The flight computer lives in a cast aluminium case on top of the drone, under a plastic hood. The case needs a lid that protects and screens the board, and comes off for service.

The case's rim is flat, 112 x 84 mm outside with 5 mm corner radii. It has M3 threads in its corners at x = ±51, y = ±37 from the centre. The hood's inside is 8.5 mm above the rim, and button heads of 1.65 mm must fit in that too.

A compass sits on the board, so nothing magnetic may come near it. A barometer reads the air pressure, so the case needn't be airtight. The lid carries no load beyond handling. Humid air with traces of crop chemicals gets under the hood. 2,000 a year.

The compass rules out ordinary steel, and plastic would not screen the board. That leaves aluminium; 5052 stands up well to damp air.

A flat plate is enough, because the case has all the depth that the board needs. It follows the rim, 112 x 84 mm with 5 mm corners, so no edge sticks out to catch a cable. At 1.52 mm it stays flat between screws up to 102 mm apart, and with the screw heads it takes 3.2 mm of the 8.5 available.

Four 3.4 mm holes give the M3 screws 0.4 mm of play for the spread of the tapped case. Laser cutting makes outline and holes in one go, with no die to pay for at 2,000 a year. Tumbling takes off the burrs before powder coating, which leaves the screws' seats bare, so that the screws connect the lid to the case.

The model, in CadQuery:

```python
"""Computer lid. It lies on the case's rim, at z = 25; z = 0 is the underside of the 3 mm damping pad that the case stands on."""

import cadquery as cq

SIDES = (-1, 1)


def corners(u, v, at=(0, 0)):
    return [(at[0] + i * u, at[1] + j * v) for i in SIDES for j in SIDES]


CASE = (112, 84, 22)
DAMPER = 3
LID_T = 1.52
LID_SCREWS = corners(51, 37)
CASE_TOP = DAMPER + CASE[2]

lid = (
    cq.Workplane("XY", origin=(0, 0, CASE_TOP))
    .rect(CASE[0], CASE[1])
    .extrude(LID_T)
    .edges("|Z")
    .fillet(5)
    .faces(">Z")
    .workplane(origin=(0, 0, CASE_TOP + LID_T))
    .pushPoints(LID_SCREWS)
    .hole(3.4)
)

result = lid
```
